Needed: 4,000 propellers a year that turn anticlockwise, seen from above, on a small drone that lands on water. Datum: the flat top of the motor's bell, on the shaft axis.

- Shaft: 1.0 mm, plain, standing 5.2 mm above the datum. The propeller must come off for replacement.
- Bell: 10.5 mm across, its top with six 1.6 mm cooling holes on a 3.7 mm radius, of which at least three must stay open.
- Duct: 18.2 mm bore radius at 1.1 mm below the datum, widening slightly upwards.
- Struts below: their tops rise from 7.0 mm under the datum at 4.8 mm radius to 0.8 mm under it at 18.2 mm.
- Thrust: 16 g or more.
- Speed: 50,000 rpm loaded, and briefly reversed.
- Motor torque: 1.2 mN m, 1.7 at peak.
- It is soaked on every flight and must not loosen.

The propeller presses straight onto the plain shaft, which saves a screw and its imbalance. Natural PA6 fills thin blades in the mould and is tough. It swells in water, so the bore is 0.93 mm, tight enough to hold an estimated 3 mN m when soaked, against a 1.7 mN m peak.

The hub is 5 mm across, just inside the cooling holes, and 4.5 mm high for a long grip. The blade roots pass close over the bell, so the propeller is pressed on with them above every other hole, which leaves three open. A small lead-in at its foot finds the shaft.

Three blades reach 17.3 mm radius and leave 0.9 mm to the duct. Their flat undersides stay more than 1 mm above the struts. Edges are 0.22 mm thick.

At 50,000 rpm a blade of about 0.04 g, centred near 10 mm radius, pulls with 11 N. Over a neck of about 2.7 mm² that is 4 MPa. The sections are stacked on a nearly level line so that this pull hardly bends the neck; with bending I estimate 12 MPa, well under wet nylon's yield.

The part in CadQuery (millimetres):

```python
"""Propeller CCW."""

import cadquery as cq

SHAFT_D = 1
HUB_D, HUB_HEIGHT, HUB_STRAIGHT, HUB_TAPER, HUB_LEAD = 5, 4.5, 2.2, 0.2, 0.3
HUB_BORE = SHAFT_D - 0.07
BLADES = 3
BLADE_LAND, BLADE_CREST = 0.22, 0.35  # thickness at the edges, and the thickest place as a share of the chord
BLADE_ROWS = [(1.4, -2.0, 2.0, 0.1, 0.1, 1.6), (3.4, -2.0, 1.9, 0.1, 0.1, 0.95), (5, -2.2, 2.0, 0.15, 0.12, 0.85), (6.6, -2.5, 2.2, 0.85, 0.1, 0.75),
              (8.6, -3.0, 2.5, 1.55, -0.05, 0.7), (11, -3.3, 2.6, 1.8, -0.12, 0.68), (14, -3.4, 2.2, 1.45, 0, 0.66), (16.1, -3.0, 1.1, 0.95, 0.2, 0.62),
              (17.15, -2.4, 0.0, 0.5, 0.35, 0.5)]


def blade_section(row):
    r, back, front, rise, middle, thick = row
    z = middle - rise / 2
    crest = (front - BLADE_CREST * (front - back), z + (1 - BLADE_CREST) * rise + thick)
    return (
        cq.Workplane("YZ", origin=(r, 0, 0))
        .moveTo(back, z + BLADE_LAND)
        .lineTo(back, z)
        .lineTo(front, z + rise)
        .lineTo(front, z + rise + BLADE_LAND)
        .spline([crest, (back, z + BLADE_LAND)], includeCurrent=True)
        .wire()
        .val()
    )


sections = [blade_section(row) for row in BLADE_ROWS]
blade = cq.Workplane(obj=cq.Solid.makeLoft(sections))

propeller = (
    cq.Workplane("XZ")
    .polyline([
        (HUB_BORE / 2 + HUB_TAPER, 0),
        (HUB_D / 2, 0),
        (HUB_D / 2, HUB_STRAIGHT),
        (HUB_D / 2 - HUB_TAPER, HUB_HEIGHT),
        (HUB_BORE / 2, HUB_HEIGHT),
        (HUB_BORE / 2, HUB_LEAD),
    ])
    .close()
    .revolve(360, (0, 0), (0, 1))
)
for i in range(BLADES):
    propeller = propeller.union(blade.rotate((0, 0, 0), (0, 0, 1), 60 + i * 360 / BLADES))

result = propeller
```
